This board closes the top of a polypropylene laboratory cabinet and carries a 29 kg instrument; salt water and dilute acid may drip on it. The cabinet is 716 × 264 mm inside, with 8 mm walls, front corners rounded 8, and two slots 60.2 wide and 10.2 high through the back at x = ±120 (datum: centre of the opening, y rearward). Four M6 bolts come up from below at x = -130 and 50, y = ±60, a drain nipple 16 mm across hangs down at (302, 66), and with the instrument in place a key must reach M4 screws with 9 mm heads at (±347, ±122), (0, ±126), (-349, ±34), (329, ±34), (85, 62), (85, 88), (231, 62), (285, 88), and at y = -70 and -90 for x = -302, -263 and 329.

The board has to join polypropylene walls, so it is polypropylene too and can be welded all round. It is cut from 10 mm sheet, with the bolt holes drilled in a jig. The outline fills the opening. Two 60 mm tenons reach through the back's slots and end flush with its outer face, so the rear edge rests on the wall as well as on its weld.

Each of the twenty service screws gets a 12 mm hole, wide enough for the 9 mm head to drop through. At (0, ±126) such a hole would just touch the edge, 132 mm from the centre, and leave no material. These two are open notches instead. The narrowest web left is 3 mm, beside the holes at x = -349.

The bolts pass through 6.6 mm holes, and the drain nipple through one of 20 mm.

The model, in OpenSCAD:

```openscad
// Cabinet top. Its holes let a key reach the screws of deck, travel axis and pumps while the autosampler stays on the cart.

$fn = 96;

CLEAR_M6 = 6.6;  // ISO 273 medium
ACCESS_D = 12;
CASE_W = 732;
CASE_D = 280;
WALL_T = 8;
CASE_R = 16;
SHELF_T = 10;
TENON_X = [-120, 120];
TENON_W = 60;
INSIDE_W = CASE_W - 2 * WALL_T;
INSIDE_D = CASE_D - 2 * WALL_T;
CART_BOLTS = [for (x = [-130, 50], y = [-60, 60]) [x, y]];
TRAVEL_LEFT = -250;
TRAVEL_RIGHT = 290;
SUMP_DRAIN = [302, 66];
PILLARS = [for (p = [[-347, 122], [0, 126], [347, 122]], s = [-1, 1]) [p.x, s * p.y]];
CARRIAGE_LEFT = -90;
CARRIAGE_RIGHT = 30;
LUG_LEFT = -2;
BLOCK_T = 12;
BUMPER_T = 3;
BLOCK_FEET = 34;
SMALL_FEET = 10;
TRAVEL_Y = -80;
MOTOR_PLATE_X = -306;
MOTOR_PLATE_T = 8;
LEFT_BLOCK_X = TRAVEL_LEFT + CARRIAGE_LEFT - BUMPER_T - BLOCK_T / 2;
RIGHT_BLOCK_X = TRAVEL_RIGHT + CARRIAGE_RIGHT + BUMPER_T + BLOCK_T / 2;
THRUST_BLOCK_X = TRAVEL_LEFT + LUG_LEFT - 5 - BLOCK_T / 2;
PUMP_MOUNTS = [[85, 62], [85, 88], [231, 62], [285, 88]];

// A rectangle with rounded corners at v0 and square ones at v1.
module panel(u0, u1, v0, v1, radius) {
    hull() {
        for (u = [u0 + radius, u1 - radius])
            translate([u, v0 + radius]) circle(r = radius);
        translate([u0, v0 + radius]) square([u1 - u0, v1 - v0 - radius]);
    }
}

module holes(points, d) {
    for (p = points)
        translate(p) circle(d = d);
}

// Fills the cabinet's section; two tenons carry its rear edge in the back.
module cabinet_board() {
    panel(-INSIDE_W / 2, INSIDE_W / 2, -INSIDE_D / 2, INSIDE_D / 2, CASE_R - WALL_T);
    for (x = TENON_X)
        translate([x - TENON_W / 2, 0]) square([TENON_W, CASE_D / 2]);
}

BLOCK_SCREWS = [for (x = [LEFT_BLOCK_X, RIGHT_BLOCK_X], s = [-1, 1]) [x, s * BLOCK_FEET]];
SCREW_BLOCK_SCREWS = [for (x = [THRUST_BLOCK_X, RIGHT_BLOCK_X], s = [-1, 1]) [x, TRAVEL_Y + s * SMALL_FEET]];
MOTOR_PLATE_SCREWS = [for (s = [-1, 1]) [MOTOR_PLATE_X + MOTOR_PLATE_T / 2, TRAVEL_Y + s * SMALL_FEET]];

linear_extrude(SHELF_T)
    difference() {
        cabinet_board();
        // Holes that reach the board's edge are open slots.
        for (p = PILLARS)
            if (abs(p.y) + ACCESS_D / 2 >= INSIDE_D / 2)
                translate([p.x - ACCESS_D / 2, min(p.y, 2 * p.y)]) square([ACCESS_D, abs(p.y)]);
        holes(concat(PILLARS, BLOCK_SCREWS, SCREW_BLOCK_SCREWS, MOTOR_PLATE_SCREWS, PUMP_MOUNTS), ACCESS_D);
        holes(CART_BOLTS, CLEAR_M6);
        holes([SUMP_DRAIN], 20);
    }
```
